- Job: hold one end cap of a 50 mm bore air cylinder on a flat base. A second one holds the other cap.
- Datum: cap face x = 0, base z = 0, cylinder axis at y = 0, z = 45 (±0.5).
- Cap: two M8 screws along x at y = ±23.25, z = 21.75; heads 13 across, 10 kN each. They are 20 long and must enter the cap 12 to 16 mm.
- Cap boss: 39.76 to 40 across, on the axis, projecting towards +x. It must rest on the part while the screws are loose.
- Base: two M8 bolts at x = 32, y = ±22.5, with 16 mm washers; holes 9 to 10, with the most sideways adjustment.
- Load: 982 N along x, reversing, at the cap screws; 1,963 N without yielding if the other end slackens.
- Room: x to 55, z to 45, 72 wide. Mass: 190 g at most.
- Alkaline wash-down, outdoors, -10 to 80 °C; no coating.
- 3,000 a year.

Bare metal in wash-down points to stainless, and 304 plate suits a laser blank with one press-brake bend; 3,000 a year would not repay a die.

Thickness follows from the 1,963 N case. With 5 mm plate, 65 wide, the bend sees 1,963 × 19.25 / 271 = 140 MPa against 210 yield, or about 170 at 80 °C; 4 mm would see 224. Across the base holes the stress reaches about 210, well past the yield at 80 °C, unless the washers' clamping helps. So the base bolts must be tightened to 10 kN each, like the cap screws. The 1,963 × 21.75 / 2 = 21,300 N·mm at each bolt then shifts its clamping force by 2.1 mm, and a 16 mm washer over a 10 mm hole stays pressed all round up to 2.8 mm. That leaves the full 65 mm width at the washers' edge to carry the bending, at about 146 MPa.

The upright stops at 41 mm, with an open arc for the boss. The arc's floor at z = 24.9 carries the boss, because the 10 mm screw holes alone would let it drop 1 mm. 

A 6.5 mm inside bend radius is gentle on 304 and keeps the bend 3.75 mm below the screw heads. The cap holes lie 5.25 mm from the bend and would pull oval, so they are drilled after bending. The base holes are 10 mm, for 1 mm of adjustment each way.

CAD program (CadQuery, mm):

```python
"""Foot bracket. The cap face lies on x = 0 and the sole on z = 0."""

from math import cos, radians
import cadquery as cq

AXIS_HEIGHT = 45        # AH, sole to cylinder axis
CAP_PITCH = 46.5        # TG, square of the end cap's M8 threads
CAP_HOLE_D = 10
CAP_HOLE_Z = AXIS_HEIGHT - CAP_PITCH / 2
SPIGOT_D = 40           # B, the boss on either end cap
BASE_PITCH = 45         # TR
BASE_HOLE_X = 32        # AU, from the cap face
BASE_HOLE_D = 10
THICKNESS = 5
WIDTH = 65
LENGTH = 47
HEIGHT = 41
BEND_R = 6.5            # inside; 304 plate takes 1.25 thicknesses or more
BEND_OUTER_R = BEND_R + THICKNESS
CORNER_R = 3.5
EDGE_R = 0.4            # tumbled edges
ARC_R = 25
SPIGOT_PLAY = 0.1
ARC_Z = AXIS_HEIGHT - SPIGOT_D / 2 - SPIGOT_PLAY + ARC_R
PUNCH_R = 1.5
MARK_DEPTH = 0.1
MARK_LENGTH = 60

# Bent angle
bracket = (
    cq.Workplane("XZ")
    .moveTo(BEND_OUTER_R, 0)
    .lineTo(LENGTH, 0)
    .lineTo(LENGTH, THICKNESS)
    .lineTo(THICKNESS + BEND_R, THICKNESS)
    .tangentArcPoint((THICKNESS, THICKNESS + BEND_R), relative=False)
    .lineTo(THICKNESS, HEIGHT)
    .lineTo(0, HEIGHT)
    .lineTo(0, BEND_OUTER_R)
    .tangentArcPoint((BEND_OUTER_R, 0), relative=False)
    .close()
    .extrude(WIDTH / 2, both=True)
)

# Corners of the foot and of the horns
bracket = bracket.edges("|Z and >X").fillet(CORNER_R)
bracket = bracket.edges("|X and >Z").fillet(CORNER_R)

# Saddle for the spigot, and holes for the cap screws
saddle = cq.Workplane("YZ").moveTo(0, ARC_Z).circle(ARC_R).extrude(THICKNESS)
cap_holes = (
    cq.Workplane("YZ")
    .pushPoints([(-CAP_PITCH / 2, CAP_HOLE_Z), (CAP_PITCH / 2, CAP_HOLE_Z)])
    .circle(CAP_HOLE_D / 2)
    .extrude(THICKNESS)
)
bracket = bracket.cut(saddle).cut(cap_holes)

# Holes for the base bolts
bracket = (
    bracket.copyWorkplane(cq.Workplane("XY", origin=(BASE_HOLE_X, 0, THICKNESS)))
    .rarray(1, BASE_PITCH, 1, 2)
    .hole(BASE_HOLE_D)
)

# Tumbled edges
bracket = bracket.edges().fillet(EDGE_R)

# Punch line along the middle of the bend
nose = BEND_OUTER_R - (BEND_R + MARK_DEPTH - PUNCH_R) * cos(radians(45))
punch = (
    cq.Workplane("XZ", origin=(nose, 0, nose))
    .circle(PUNCH_R)
    .extrude(MARK_LENGTH / 2, both=True)
)
result = bracket.cut(punch)
```
